Needed: 2,000 a year, to close the end of a 20 mm air cylinder and carry its rod.

- Datum: the shoulder in the cylinder body that the cover sits on; plus is outward.
- Seat: 22 mm bore from 0 to +7.4, where a circlip begins. A 0.8 mm retaining disc lies under the circlip.
- Rod: 10 mm, sliding 40 mm at 150 mm/s.
- Bought parts to carry: bush 10 x 12 x 7 mm; rod seal 10 x 14 x 3 mm, outermost; O-ring 19.5 x 1.5 mm to the seat; urethane bumper 18 x 14 x 2 mm.
- The piston must meet the bumper's face at -5.0.
- Air enters at -2.5 through the wall of a 21 mm throat and must reach the piston.
- Loads: 0.6 MPa; up to 500 N sideways at the bush.
- Dry air, -10 to 60 °C.

This is a round part with several concentric seats, so I turn it from 6061 bar. Flange, O-ring groove and bush seat come from one chucking, which keeps the rod central in the cylinder.

The flange is 21.97 mm across and 6.6 mm long, which fills the seat up to the retaining disc. The O-ring groove is 19.5 mm at its floor. That leaves 1.25 mm for a 1.5 mm cord, a squeeze of 17%.

Inward, an 18 mm nose runs to -3 and backs the bumper. It leaves 1.5 mm all round in the throat, where the air flows. A 14 mm boss ends at -4.5, with a 15 mm bead that the bumper snaps over. If the bumper is crushed, the piston lands on the boss after 0.5 mm.

The bush sits at the inner end and sees 500 / (10 x 7) = 7 MPa. The rod seal has its pocket outside, and can be changed once the disc is off.

CAD program (CadQuery, mm):

```python
"""Rod cover. z = 0 is the face that bears on the body's shoulder; +z points out of the body."""

import cadquery as cq

BODY_L = 135
STROKE = 40  # of the rod
EDGE = 0.3
PLAY = 0.03  # running and slip fits; it comes off the shaft
END_X = BODY_L / 2
PISTON_X = 7.5
PISTON_L = 5
STOP_X = PISTON_X + PISTON_L + STROKE  # the bumpers' faces; like END_X and SHOULDER_X, from the middle of the cylinder body
SEAT_D = 22
COVER_D = SEAT_D - PLAY
RING_SLOT = 1.1
RING_EDGE = 1.5
RING_DEPTH = RING_EDGE + RING_SLOT
ORING_ID = 19.5
ORING_GROOVE_W = 2
ORING_LAND = 1.5
SEAT_DEPTH = 10
SHOULDER_X = END_X - SEAT_DEPTH
SEAL_COVER_T = 0.8
COVER_L = SEAT_DEPTH - RING_DEPTH - SEAL_COVER_T
BUMPER_T = 2
NOSE_D, NOSE_L = 18, SHOULDER_X - STOP_X - BUMPER_T  # the air flows round the nose
BOSS_D, BOSS_L, BEAD_D, BEAD_L = 14, 1.5, 15, 0.6  # the bumper snaps over the bead
BUSH_OD, ROD_BUSH_L, ROD_CLEAR_D = 12, 7, 10.6
ROD_SEAL_OD = 14
ROD_SEAL_L = 3


def is_circle(edge, d, z):
    """Whether it is a round edge of that diameter at that height of a turned piece."""
    return edge.geomType() == "CIRCLE" and abs(2 * edge.radius() - d) < 1e-3 and abs(edge.Center().z - z) < 1e-3


inner = -NOSE_L - BOSS_L
cover = (
    cq.Workplane("XZ")
    .polyline([
        (BUSH_OD / 2, inner), (BEAD_D / 2, inner), (BEAD_D / 2, inner + BEAD_L), (BOSS_D / 2, inner + BEAD_L), (BOSS_D / 2, -NOSE_L),
        (NOSE_D / 2, -NOSE_L), (NOSE_D / 2, 0), (COVER_D / 2, 0),
        (COVER_D / 2, ORING_LAND), (ORING_ID / 2, ORING_LAND),
        (ORING_ID / 2, ORING_LAND + ORING_GROOVE_W), (COVER_D / 2, ORING_LAND + ORING_GROOVE_W),
        (COVER_D / 2, COVER_L),
        (ROD_SEAL_OD / 2, COVER_L), (ROD_SEAL_OD / 2, COVER_L - ROD_SEAL_L), (ROD_CLEAR_D / 2, COVER_L - ROD_SEAL_L),
        (ROD_CLEAR_D / 2, inner + ROD_BUSH_L), (BUSH_OD / 2, inner + ROD_BUSH_L),
    ])
    .close()
    .revolve(360, (0, 0), (0, 1))
)
for d, z in ((BUSH_OD, inner), (BEAD_D, inner), (NOSE_D, -NOSE_L), (COVER_D, 0), (COVER_D, COVER_L), (ROD_SEAL_OD, COVER_L)):
    cover = cover.edges().filter(lambda e: is_circle(e, d, z)).chamfer(EDGE)

result = cover
```
